A depth camera rides on a short bar above a rover's front rail, and the bar is turned to aim it. Design the post that holds the bar's left end; two a year.

Put the datum on the rail's top, at mid-thickness, directly below the bar's end face, with x outward along the rail. The rail is 20 mm thick and 40 deep. Its front face has nut slots 10 and 30 mm below the top, for M4 screws at any x. The bar is 20 mm square with its axis 29 mm above the rail. Its end has a central M5 thread, 14 mm deep, and the driver comes from the outside.

The camera and its mount weigh about 0.2 kg, 40 mm from the bar's axis. Bumps reach three times gravity. Once aimed, usually 30° down, the bar must stay put, in dust and sun.

The bar must turn for aiming and then hold by friction. In a bump the camera twists it with 0.2 × 9.81 × 3 × 0.04 = 0.24 N m. An M5 screw at 1 kN, with a friction of 0.2 on a radius of about 8 mm, holds 1.6 N m, which leaves a margin for creep in the nylon.

So the top is a disc of 38 mm diameter, wide enough for the square bar's corners at any angle. The screw clamps through 10 mm of nylon, and its head lies in an 11 mm counterbore.

The foot straddles the rail with walls of about 5 mm and 0.4 mm of play, and two M4 screws hold it from the front. Astride the rail it can't rock when the camera pitches. Its middle stands 25 mm outboard of the bar's end and it is only 19 mm high, so the driver passes over it to the screw.

Saddle and offset disc make an awkward milling job. Sintered nylon needs no tooling.

CAD program (FreeCAD, mm):

```python
"""Left tilt post. The origin is on the rail's top at mid-thickness, under the middle of the foot: 25 mm outboard of the brief's datum, so the bar's end face lies at x = -25."""

import FreeCAD as App
import Part
from FreeCAD import Vector

X = Vector(1, 0, 0)
Y = Vector(0, 1, 0)
CLEAR = {2: 2.4, 2.5: 2.9, 3: 3.4, 4: 4.5, 5: 5.5, 6: 6.6}

CELL = 20
DECK_TOP = 500
PROFILES = {"Camera bar": (1, 128, 2)}
MOUNT_WALL = 5
TILT_BAR_Z = 529
TILT_POST_X = 89


def block(xs, ys, zs):
    return Part.makeBox(xs[1] - xs[0], ys[1] - ys[0], zs[1] - zs[0], Vector(xs[0], ys[0], zs[0]))


def rod(at, way, d, length):
    return Part.makeCylinder(d / 2, length, Vector(*at), way)


def cell_centres(cells):
    return [(k - (cells - 1) / 2) * CELL for k in range(cells)]


def saddle(wide, seat):
    """Straddles a deck rail whose top lies at z = 0."""
    half = CELL / 2 + MOUNT_WALL
    body = block((-wide / 2, wide / 2), (-half, half), (-2 * CELL, seat))
    corners = [e for e in body.Edges
               if abs(e.CenterOfMass.z - seat) < 1e-4 and abs(abs(e.CenterOfMass.y) - half) < 1e-4]
    body = body.makeFillet(4, corners)
    body = body.cut(block((-wide, wide), (-CELL / 2, CELL / 2 + 0.4), (-2 * CELL, 0)))
    for c in cell_centres(2):
        body = body.cut(rod((0, -half, c - CELL), Y, CLEAR[4], MOUNT_WALL))
    return body


face, high = PROFILES["Camera bar"][1] / 2 - TILT_POST_X, TILT_BAR_Z - DECK_TOP
post = saddle(22, high - 10)
post = post.fuse(rod((face, 0, high), X, 38, 24)).removeSplitter()
post = post.cut(rod((face, 0, high), X, CLEAR[5], 10))
post = post.cut(rod((face + 10, 0, high), X, 11, 30))

result = post
Part.show(result)
```
